A laser measuring head is aimed on a small stage. This part is the stage's foot, between the user's stand and everything above. Distances run back from the yaw axis, heights up from the mounting face.

- Stands: a 3/8-16 screw at 110 mm and an M8 screw at 60 mm, from below.
- Clamp: a 45° dovetail, 44 mm wide and 40 mm long, centred at 110 mm and gripped from both sides.
- Front: two M5 screws, 32 mm apart and 5.5 mm up, enter 10 mm deep, 19 mm ahead of the axis.
- Near side (the right, facing forward): two plain holes, 2.5 mm wide, 5 mm deep and 2.1 mm up, one 1.5 mm ahead of the axis and one 178.5 mm back.
- Yaw: a 34 mm washer turns on a flat 10 mm up, round an M5 screw.
- A rear plate lies on that flat from 189 mm back. It has two M4 threads at 201.5 mm, 10 mm either side of centre.
- Load: 50 N down on the plate at 252 mm, with any one mount holding.
- A 40 mm knob turns at 252 mm, level with this part.
- Wiped with alcohol. 200 a year.

One flat bar has to offer four ways of mounting and carry a load far behind them. I mill it from 6061 plate and anodise it.

The dovetail is as wide as the 44 mm bar, so it is cut into the bar. The sides are recessed 2.5 mm along its 40 mm, which lets the jaws reach the 45° flanks. Slots 3 mm deep free its two ends.

Those slots leave 7 mm, the weakest section. On the M8 stand the front slot sees 50 x 168.5 / (44 x 7² / 6) = 23 MPa, far below the alloy's yield of about 275 MPa.

The full 10 mm gives the M8 screw eight turns of thread and the 3/8-16 screw six. The rear plate's M4 screws come from below, in counterbores 4.5 mm deep, so their 4 mm heads stay clear of the stand. The rear end is a rounded point, 12 mm short of the knob.

The model, in CadQuery:

```python
"""Base. x runs forward, with the yaw axis at x = -24; z runs up from the mounting face."""

import cadquery as cq

PITCH = {2.5: 0.45, 3: 0.5, 4: 0.7, 5: 0.8, 8: 1.25, 9.525: 1.5875, 10: 1.5}
CLEAR = {2.5: 2.7, 3: 3.4, 4: 4.5}
CBORE = {2.5: 4.8, 3: 6, 4: 7.5}
EDGE, CORNER = 0.5, 1
BASE_X, BASE_W, BASE_T, BASE_CHIN = (-233, -5), 44, 10, 1.5
STERN_L, STERN_R = 21, 26  # the rear end is a rounded point
TAB_X, TAB_L, TAB_RECESS, TAB_GAP, TAB_H = -134, 40, 2.5, 6.5, 3
TAB_R = 1.7  # corners of the recess
MOUNTS = [(TAB_X, 9.525), (-84, 8)]  # 3/8-16 UNC for a tripod, M8 for a magnetic stand
END_HOLES, END_DEPTH = [(-16, 5.5), (16, 5.5)], 10  # M5
SIDE_HOLES, SIDE_HOLE_D, SIDE_HOLE_DEPTH = [(-22.5, 2.1), (-202.5, 2.1)], 2.5, 5
PIVOT_X = -24
LIFT_X = -276
PLATE_SCREWS, PLATE_SINK = [(50.5, -10), (50.5, 10)], 4.5


def both_sides(half):
    """Corners (x, y) on the near side, and back along the far side."""
    return half + [(x, -y) for x, y in reversed(half)]


half = BASE_W / 2
RECESS = [(TAB_X - TAB_L / 2, -half), (TAB_X - TAB_L / 2, TAB_RECESS - half),
          (TAB_X + TAB_L / 2, TAB_RECESS - half), (TAB_X + TAB_L / 2, -half)]
STERN = [(BASE_X[0], half), (BASE_X[0] - STERN_L, 0), (BASE_X[0], -half)]
BASE = STERN + both_sides([*RECESS, (BASE_X[1], -half)])

# The plate, with its corners rounded and its top edges broken
body = cq.Workplane("XY").polyline(BASE).close().extrude(BASE_T)
body = body.edges("|Z and <X").fillet(STERN_R)
body = body.edges("|Z and >X").fillet(CORNER)
body = (
    body.edges("|Z")
    .edges(cq.selectors.BoxSelector((TAB_X - TAB_L, 1 - half, 0), (TAB_X + TAB_L, half - 1, BASE_T)))
    .fillet(TAB_R)
)
body = body.faces(">Z").edges().chamfer(EDGE)

# Chin under the front end
chin = (
    cq.Workplane("XZ", origin=(0, half, 0))
    .polyline([(BASE_X[1] - BASE_CHIN, 0), (BASE_X[1], 0), (BASE_X[1], BASE_CHIN)])
    .close()
    .extrude(BASE_W)
)
body = body.cut(chin)

# Flared tab between two gaps in the underside
gap = cq.Workplane("XY", origin=(TAB_X, 0, 0)).box(
    TAB_L + 2 * TAB_GAP, BASE_W, TAB_H, centered=(True, True, False)
)
flare = [(half, 0), (half, TAB_H - TAB_RECESS), (half - TAB_RECESS, TAB_H)]
tab = (
    cq.Workplane("YZ", origin=(TAB_X - TAB_L / 2, 0, 0))
    .polyline(flare + [(-y, z) for y, z in reversed(flare)])
    .close()
    .extrude(TAB_L)
)
body = body.cut(gap).union(tab)

# Holes from the underside
underside = cq.Workplane(cq.Plane(origin=(0, 0, 0), xDir=(1, 0, 0), normal=(0, 0, -1)))
for x, d in [*MOUNTS, (PIVOT_X, 5)]:
    body = body.copyWorkplane(underside).pushPoints([(x, 0)]).hole(d)
body = (
    body.copyWorkplane(underside)
    .pushPoints([(x + LIFT_X, y) for x, y in PLATE_SCREWS])
    .cboreHole(CLEAR[4], CBORE[4], PLATE_SINK)
)

# Blind threads in the front end, drilled three pitches deeper
body = (
    body.copyWorkplane(cq.Workplane("YZ", origin=(BASE_X[1], 0, 0)))
    .pushPoints(END_HOLES)
    .cboreHole(5 - PITCH[5], 5, END_DEPTH, END_DEPTH + 3 * PITCH[5])
)

# Flat-bottomed holes in the near side
result = (
    body.copyWorkplane(cq.Workplane("XZ", origin=(0, -half, 0)))
    .pushPoints(SIDE_HOLES)
    .hole(SIDE_HOLE_D, SIDE_HOLE_DEPTH)
)
```
